A robot vacuum's lidar has a cap that gives 2 mm aft when it catches on furniture. This part ties the cap's three posts together under the deck, takes the return spring and presses a microswitch. From the turret's axis (x forward, y left) and the deck's underside: the posts end 0.15 mm down, on radius 31.4 at 60, 180 and 300 degrees, drilled for 2.2 mm screws with 4.2 × 1.8 heads. A turning head, 50 mm across at this level, fills the middle. The lidar's fixed base starts 3.6 mm down and reaches 34 mm out, and 55 mm aft. The spring (5 mm outside, 4.1 inside, 25.2 long, 2 N) lies 4 mm down at y 0, its fixed end at x −84.2. The switch's lever waits at x −59.6, y 16, 7 to 11 mm down. A 25 N knock on the cap lifts the front posts with 10 N. Yearly need: 30,000.

The part slides under the deck at every knock, so I mould it in acetal, which runs dry on the deck's plastic. It is a flat ring, 2 mm thick, with a tail.

The ring's bore is 56 mm. After 2 mm of travel that still leaves about 1 mm to the turning head. Its outside radius of 35.5 puts 4 mm of material beyond the post centres. The screw heads are sunk by 0.6 mm. They then clear the lidar's base by 0.25 mm; unsunk they would hit it.

The tail reaches past the base to x −59. There a short wall takes the spring's end, and a tongue 1.6 × 3.3 mm runs 19 mm into the coil and keeps it straight. The tongue's diagonal is 3.7 mm, and the coil is 4.1 mm inside. Coils of this size vary by about 0.15 mm either way, so a narrow one has 3.95 mm inside and still slides freely. A tongue 3.7 mm high, level with the plate's underside, would have a diagonal of 4.03 mm. That is 0.08 mm too much for a narrow coil, which would bind and could keep the cap from returning. Beside the tongue a 3 mm nub hangs 9 mm down and meets the switch's lever. All of these lie below the plate, so a two-part mould forms them without slides.

CAD program (FreeCAD, mm):

```python
"""Turret carrier, placed as in the robot: the turret's axis is at x = 55, y = 0, and the deck's underside at z = 70.6."""

import math
import FreeCAD as App
import Part
from FreeCAD import Vector

THIN = 2
RIB_DRAFT = 0.6
SMALL_CLEAR = 2.5


def polar(r, angle, x=0, y=0):
    return x + r * math.cos(math.radians(angle)), y + r * math.sin(math.radians(angle))


LIDAR_X = 55
TURRET_R = 35
HEAD_R = 26
TURRET_POSTS = [polar(31.4, a, LIDAR_X) for a in (60, 180, 300)]
TURRET_TRAVEL = 2
CARRIER_Z, CARRIER_TAIL, TURRET_SPRING_Z = (68.45, 70.45), -4, 66.6
TURRET_SWITCH_Z = 64.5
TURRET_NUB = (-3, 16)


def block(x0, x1, y0, y1, z0, z1, draft):
    """A block hanging from z0 down to z1, narrowing on the way by the draft."""
    height = z0 - z1
    d = height * math.tan(math.radians(draft))
    # the wedge narrows along its y, which is then turned to point down
    solid = Part.makeWedge(x0, 0, y0, y0 + d, x0 + d, x1, height, y1, y1 - d, x1 - d)
    solid.rotate(Vector(0, 0, 0), Vector(1, 0, 0), -90)
    solid.translate(Vector(0, 0, z0))
    return solid


def post(x, y, d, z0, z1):
    """A round post or hole, d across."""
    return Part.makeCylinder(d / 2, z1 - z0, Vector(x, y, z0))


low, high = CARRIER_Z
tail = Part.makeBox(LIDAR_X - 26 - CARRIER_TAIL, TURRET_NUB[1] + 2.5 + 5, high - low, Vector(CARRIER_TAIL, -5, low))
tail = tail.makeFillet(1, [e for e in tail.Edges if e.BoundBox.ZLength > 1])
carrier = post(LIDAR_X, 0, 2 * (TURRET_R + 0.5), low, high).fuse(tail).removeSplitter()

nub_z = TURRET_SWITCH_Z - 5
nub_height = low - nub_z
nub = Part.makeCone(1.5, 1.5 + nub_height * math.tan(math.radians(RIB_DRAFT)), nub_height, Vector(*TURRET_NUB, nub_z))
carrier = carrier.fuse([
    block(CARRIER_TAIL, CARRIER_TAIL + THIN, -4, 4, low, TURRET_SPRING_Z - 3, RIB_DRAFT),
    block(CARRIER_TAIL - 19, CARRIER_TAIL + 1, -0.8, 0.8, TURRET_SPRING_Z + 1.65, TURRET_SPRING_Z - 1.65, RIB_DRAFT),  # the tongue clears a narrow coil
    nub,
]).removeSplitter()

holes = [post(LIDAR_X, 0, 2 * (HEAD_R + TURRET_TRAVEL), low, high)]
for x, y in TURRET_POSTS:
    holes += [post(x, y, SMALL_CLEAR, low, high), post(x, y, 4.6, low, low + 0.6)]
carrier = carrier.cut(holes).removeSplitter()

result = carrier
Part.show(result)
```
